In two of a robot's joints an actuator turns a lever from one side, and a bearing steadies it on the other. This is the stub shaft for that bearing. The datum is the lever's outer face.

- The aluminium lever has a 20.00 mm bore, free to a depth of 7.5 mm. The shaft is fixed in it on the bench.
- The bearing is a 6804, 20 x 32 x 7 mm, and lies from 9 to 16 mm outside the face. It arrives already pressed into its arm, and must go on by hand: no press force may reach the actuator.
- A DIN 471 circlip, 20 x 1.2, keeps it on.
- Six M4 cap screws, heads 7 mm across, stand round the shaft on a 36 mm circle.
- Radial load up to 830 N, from the turret's 25 N m peak over some 30 mm.
- A cap covers the end up to 21 mm.
- 200 a year.

The two fits pull in opposite directions: tight in the lever, free in the bearing. The root is 20.04 mm, a 0.04 mm press over 7.5 mm. The bearing's seat is 19.97 mm, so the inner ring slides on by hand with 0.03 mm of play, and retaining compound takes that up.

Between them a 23 mm collar rests on the lever's face and sets the bearing at 9 mm. The screw heads leave a circle of 29 mm free, so the collar clears them by 3 mm. Beyond the bearing comes the circlip's groove, 19 mm across and 1.3 mm wide. The shaft ends at 19 mm, under the cap.

A 12 mm bore runs through. 830 N at 12.5 mm from the lever gives 10 N m. Even the bored seat section, with a modulus of 680 mm3, sees only about 15 MPa.

Free-cutting steel is therefore strong enough. It turns cleanly to close diameters in two collet set-ups, and is blackened against rust.

The model, in FreeCAD:

```python
"""Idler shaft."""

import FreeCAD as App
import Part
from FreeCAD import Vector

PILOT_DEPTH = 2.5
LEAD_IN = 0.5
BIG_FORK = {"half": 39, "idler_arm": (9, 27), "bearing": (20, 32, 7)}  # bearing 6804
CLIP = {20: (19, 1.2, 26)}  # DIN 471: groove, thick, outside
EAR_X = 22
EAR_T = 10


def turned(profile):
    """A profile of (radius, z), revolved."""
    points = [Vector(r, 0, z) for r, z in profile]
    face = Part.Face(Part.makePolygon(points + points[:1]))
    return face.revolve(Vector(0, 0, 0), Vector(0, 0, 1), 360)


PRESS, SEAT_PLAY = 0.04, 0.03  # interference in the ear, and play in the bearing


def idler_stations(fork):
    """From the ear's outer face: how deep the shaft is pressed in, where its bearing starts, and where the circlip does."""
    outside = fork["half"] + fork["idler_arm"][0] - EAR_X - EAR_T
    return EAR_T - PILOT_DEPTH, outside - fork["bearing"][2], outside


def idler_profile(fork):
    depth, start, end = idler_stations(fork)
    r, (groove, clip, _) = fork["bearing"][0] / 2, CLIP[fork["bearing"][0]]
    pressed, collar, bore = r + PRESS / 2, r + 1.5, r - 4
    r -= SEAT_PLAY / 2
    return [(bore, -depth), (pressed - LEAD_IN, -depth), (pressed, LEAD_IN - depth), (pressed, 0), (collar, 0), (collar, start), (r, start), (r, end),
            (groove / 2, end), (groove / 2, end + clip + 0.1), (r, end + clip + 0.1), (r, end + 2.5), (r - LEAD_IN, end + 3), (bore, end + 3)]


shaft = turned(idler_profile(BIG_FORK))

result = shaft
Part.show(result)
```
